Air in a CO2 incubator picks up moisture by sweeping over a water basin sunk in the chamber's floor. This part leads the air across the water, and is lifted out by hand for cleaning.

Datum: x from the centreline, y back from the cabinet's front face, z up from the chamber floor; mm.

- Basin: x = ±165, y = 70 to 485, 69 deep, filled with 3.8 litres of water. The floor round it is flat out to x = ±215.
- Air comes down a duct 390 wide at the back wall. The duct's front face is at y = 535, its lower edge at z = 16.
- A gas sample tube at (93, 150) opens at z = 5 and must stay free.
- A fill trough, 60 wide, is fixed to this part, centred on x = -60, and ends at y = 86. Users must see the water behind it.
- The lowest shelf reaches down to z = 41.
- Humid at 37 °C, dry at 180 °C; wiped with 70% ethanol.
- 1,000 a year.

This is a low table over the basin, open at front and rear. Air from the duct enters at the back through a gap 15 mm high, crosses the water, which stands about 55 mm below the table's top, and leaves at the front.

Its top is 16 mm above the floor, level with the duct's lower edge, so the stream runs in under it. The rear edge stops 1 mm short of the duct. The sample tube keeps 10 mm of air above its mouth.

The part is 390 mm wide, like the duct. Its two folded sides stand on flat floor, 30 mm outside the basin and 20 mm inside the chamber's rounded corners, so it needs no fixing and simply lifts out.

A 60 mm wide notch runs from the front edge at y = 45 back to y = 130. The trough fills the first part; the last 44 mm stays open to show the water.

Laser-cut and folded 304 stainless steel, 0.91 mm thick, bears the damp and the heat and can be welded to the trough.

CAD program (CadQuery, mm):

```python
"""Basin cover."""

import cadquery as cq

THIN = 0.91
CD = 570
NOSE = 5
BACK = CD - NOSE
DUCT_W = 390
DUCT_D = 30
COVER_H = 16
FILL_X = -60
FILL_W = 60

FRONT = 45
LENGTH = BACK - DUCT_D - 1 - FRONT

inside = (
    cq.Workplane("XY", origin=(0, FRONT, 0))
    .box(DUCT_W - 2 * THIN, LENGTH, COVER_H - THIN, centered=(True, False, False))
    .edges("|Y and >Z")
    .fillet(THIN)
)

trough = cq.Workplane("XY", origin=(FILL_X, 0, 0)).box(
    FILL_W, 130, COVER_H, centered=(True, False, False)
)

result = (
    cq.Workplane("XY", origin=(0, FRONT, 0))
    .box(DUCT_W, LENGTH, COVER_H, centered=(True, False, False))
    .edges("|Y and >Z")
    .fillet(2 * THIN)
    .cut(inside)
    .cut(trough)  # takes the trough, and shows the water
)
```
